In a drone's payload mount, a 2.5 mm plate is held between two rubber half bushes, each 8 mm high, 18 mm across and with a 7 mm bore; their necks fill an 11 mm hole in the plate. This part runs up through both bushes against the flat underside of the floor and is held there by an M4 screw from below. It must set the height of the rubber however hard the screw is tightened, carry up to about 200 N downward in a landing, and keep hold of the plate if the rubber fails. 400 a year, for use in rain.

The screw's clamp force must bypass the rubber, so a solid sleeve takes it. Its barrel is 18.5 mm long: two bushes of 8 mm and the 2.5 mm plate. It can't be tightened past that length.

The barrel is 7 mm outside, to fill the bushes, and 4.5 mm inside for the M4 screw. That leaves a wall of 1.25 mm. A chamfer of 0.3 mm helps it through the rubber.

At the lower end is a flange 18 mm across and 1.5 mm thick. It supports the whole face of the lower bush, so the payload presses the rubber rather than pulling at a bond. The flange is wider than the plate's 11 mm hole, so the plate stays on the aircraft even without rubber.

All of it is round about one axis, so it is turned from 6061-T6 bar, tumbled and anodised.

The model, in CadQuery:

```python
"""Damper sleeve. Bolted up against the floor's underside, which lies at z = SLEEVE_L; z = 0 is the flange's upper face. The payload presses its rubber onto the flange, which the plate's hole can't pass."""

import cadquery as cq

M4_HOLE = 4.5
DAMPER_D = 18
DAMPER_H = 8
SLEEVE_D = 7
SLEEVE_FLANGE_T = 1.5
PAYLOAD_T = 2.5
SLEEVE_L = 2 * DAMPER_H + PAYLOAD_T

SLEEVE_OUTSIDE = [(DAMPER_D / 2, -SLEEVE_FLANGE_T), (DAMPER_D / 2, 0), (SLEEVE_D / 2, 0), (SLEEVE_D / 2, SLEEVE_L - 0.3), (SLEEVE_D / 2 - 0.3, SLEEVE_L)]

sleeve = (
    cq.Workplane("XZ")
    .polyline([*SLEEVE_OUTSIDE, (M4_HOLE / 2, SLEEVE_L), (M4_HOLE / 2, -SLEEVE_FLANGE_T)])
    .close()
    .revolve(360, (0, 0, 0), (0, 1, 0))
)

result = sleeve
```
